The lift-out work tray of a biosafety cabinet is a thin stainless pan that needs support from below. Two of these parts run across it, 90 mm in front of and behind its centreline.

- Tray: 976 x 500 mm with a flat underside. Its ends rest on ledges whose inner edges are 930 mm apart.
- Load: 230 N at the middle, so 230 x 0.93 / 4 = 53 N m, shared by the two parts.
- Room: between the ledges, in the 50 mm between tray and sump. Return air needs most of that height.
- Mass: tray and handles weigh 6.2 kg; the complete tray must stay under 10 kg.
- Handling: the tray is lifted and drawn forward over a grille, and nothing beneath it may catch.
- Environment: spills, and wiping with 70% ethanol.
- Quantity: 2,000 a year.

The load asks for depth under the tray, while the air path and the grille ask for a shallow, smooth shape. One fold in 1.2 mm sheet gives both: a V 70 mm wide and about 21 mm deep, welded to the tray by its two edges.

Each V takes 27 N m. Its section modulus is just over 300 mm³, so the stress is just under 90 MPa, well below the yield of 304. Each weighs about 0.7 kg, which brings the tray to 7.6 kg.

The sides slope at about 30 degrees, so the V rides up over the grille's edge if the tray is drawn out too low. A square channel would hook on it.

At 900 mm long it stops 15 mm short of each ledge. I use 304 because it is welded to a stainless tray and gets wet. With open ends, the tray must be tipped to empty them after rinsing, and no cloth reaches through the 900 mm of hollow between V and tray. That misses the need for wiping after spills. So a triangle of 1.2 mm 304, 68.8 mm wide and 19.5 mm high, closes each end. It is welded to the V and to the tray, and both long edges to the tray, all with unbroken seams. The last centimetre is welded once the rest has cooled, so that hot air from the hollow doesn't blow through it.

The model, in build123d:

```python
"""Tray stiffener, drawn upside down: the tray's underside is z = 0 and the V points up."""

from itertools import pairwise
from math import atan, cos
from build123d import *

THIN = 1.2
RIB_H = 20
TRAY_RIB = 900
TRAY_RIB_W = 70


def section(t, *corners, radius=None):
    """Section of a folded strip, from the corners of its outer face, anticlockwise."""
    outer = [Vector(corner) for corner in corners]
    left = [(b - a).normalized().rotate(Axis.Z, 90) for a, b in pairwise(outer)]
    inner = [p + (u + v) * t / (1 + u.dot(v)) for p, u, v in zip(outer, left[:1] + left, left + left[-1:])]
    with BuildSketch() as strip:
        with BuildLine():
            for points, face in ((outer, 1), (inner, -1)):
                here = points[0]
                for corner, u, v in zip(points[1:], left, left[1:]):
                    turn = 1 if u.cross(v).Z > 0 else -1
                    r = turn * ((radius or t) + t / 2) + face * t / 2
                    centre = corner + (u + v) * r / (1 + u.dot(v))
                    if here != centre - u * r:
                        Line(here, centre - u * r)
                    here = RadiusArc(centre - u * r, centre - v * r, -r) @ 1
                Line(here, points[-1])
            for end in (0, -1):
                Line(outer[end], inner[end])
        make_face()
    return strip.sketch


edge = THIN * cos(atan(2 * RIB_H / TRAY_RIB_W))
foot = TRAY_RIB_W / 2 - edge * 2 * RIB_H / TRAY_RIB_W  # half the width of the hollow at the tray
with BuildPart() as part:
    with BuildSketch(Plane.YZ):
        add(section(THIN, (TRAY_RIB_W / 2, edge), (0, edge + RIB_H), (-TRAY_RIB_W / 2, edge)))
    extrude(amount=TRAY_RIB / 2, both=True)
    for side in (-1, 1):  # a welded triangle closes each end against spills; its tip runs into the fold
        with BuildSketch(Plane.YZ.offset(side * TRAY_RIB / 2)):
            Polygon((-foot, 0), (foot, 0), (0, RIB_H), align=None)
        extrude(amount=-side * THIN)

result = part.part
```
